- Two of these rings hold a vibrating mist disc, one on each face, and keep the water behind it.
- Datum: the disc's middle plane and axis.
- Disc: 16 mm across, 0.7 mm thick. It vibrates at 110 kHz, and its middle 13 mm must stay free. Two wires are soldered to one face at 5.5 mm radius.
- Seat: a round pocket 20 mm across. With its clamp shut it is 2.6 mm deep, 1.3 mm to each side of the datum.
- A 5 mm wick presses lightly on the disc's back.
- Cold water on one side, mist on the other, no pressure.
- The same ring must fit both faces.
- 200,000 a year.

Silicone is soft enough to let the disc ring, and water doesn't harm it. The ring is compression moulded, as its shape is simple and has no fine detail.

Its bore is 13 mm, so it covers only the outer 1.5 mm of the disc's face. Outside the disc it reaches to the middle plane, where the two rings meet face to face. Together they enclose the rim, centre the disc and seal round its edge. Because the step is half the disc's thickness, one shape serves both sides.

Over the disc the ring is 1.2 mm thick. The seat leaves 0.95 mm, so the clamp squeezes it by 0.25 mm, or 21 %. That seals without gripping hard.

Silicone changes shape but not volume, so it needs room to go. The outside is 19.4 mm in the 20 mm pocket, and the outer face slopes back by 0.5 mm toward its edge.

The part in OpenSCAD (millimetres):

```openscad
// Disc seal. Two lie face to face, and grip only the disc's rim, so that its middle is free to ring.

$fn = 96;

disc_d = 16;
disc_t = 0.7;
seal_d = 19.4;
seal_t = 1.2;
seal_bore = 13;

rotate_extrude()
    polygon([
        [disc_d / 2, 0],
        [seal_d / 2, 0],
        [seal_d / 2, disc_t / 2 + seal_t - 0.5],
        [disc_d / 2, disc_t / 2 + seal_t],
        [seal_bore / 2, disc_t / 2 + seal_t],
        [seal_bore / 2, disc_t / 2],
        [disc_d / 2, disc_t / 2]
    ]);
```
